- A vacuum chamber has double walls with cooling water between: an 8 inner wall, a 10 gap and a 5 outer sheet, all 304L.
- This part ties the two together along straight lines 200 apart.
- The walls are 670 to 680 across in the direction of the part. Water must pass round both of its ends, with at least 30 free at each.
- The outer sheet has a slot 5 × 580 over the middle of each part, which has to end up watertight.
- Load: water at up to 2.5 bar, with vacuum behind the inner wall, pulls that wall away with 0.351 MPa.
- 300 a year.

Each line holds a strip of inner wall 200 wide, so the pull is 0.351 × 200 = 70 N per mm of length. Spread over a bar 20 wide that is only 3.5 MPa. The width is there for the welds.

The outer sheet's 5 slot is filled with weld, and the bar behind it is the backing. At 20 wide it leaves 7.5 under the sheet on each side of the slot. It also shortens the wall's free span from 200 to 180.

The thickness is 10, the gap itself, so the bar also spaces the walls during welding. A length of 600 covers the 580 slot with 10 to spare at each end and leaves at least 35 for water.

A 20 × 10 flat bar in 304L needs only sawing, and welds to both walls without a change of metal.

CAD program (build123d, mm):

```python
"""Stay."""

import math
from build123d import *

CUT = Mode.SUBTRACT
WATER_GAP = 10
STAY_L = 600
STAY_W = 20


def span(size):
    return -size / 2, size / 2


xs = span(STAY_W)
ys = span(STAY_L)
t = WATER_GAP
holes = ()
windows = ()
slots = ()

with BuildPart() as piece:
    with BuildSketch():
        with Locations((xs[0], ys[0])):
            Rectangle(xs[1] - xs[0], ys[1] - ys[0], align=Align.MIN)
        for x, y, d in holes:
            with Locations((x, y)):
                Circle(d / 2, mode=CUT)
        for x, y, length, width in windows:
            with Locations((x, y)):
                Rectangle(length, width, mode=CUT)
        for x, y, length, width in slots:
            with Locations((x, y)):
                SlotOverall(length, width, rotation=math.degrees(math.atan2(y, x)), mode=CUT)
    extrude(amount=t)

result = piece.part
```
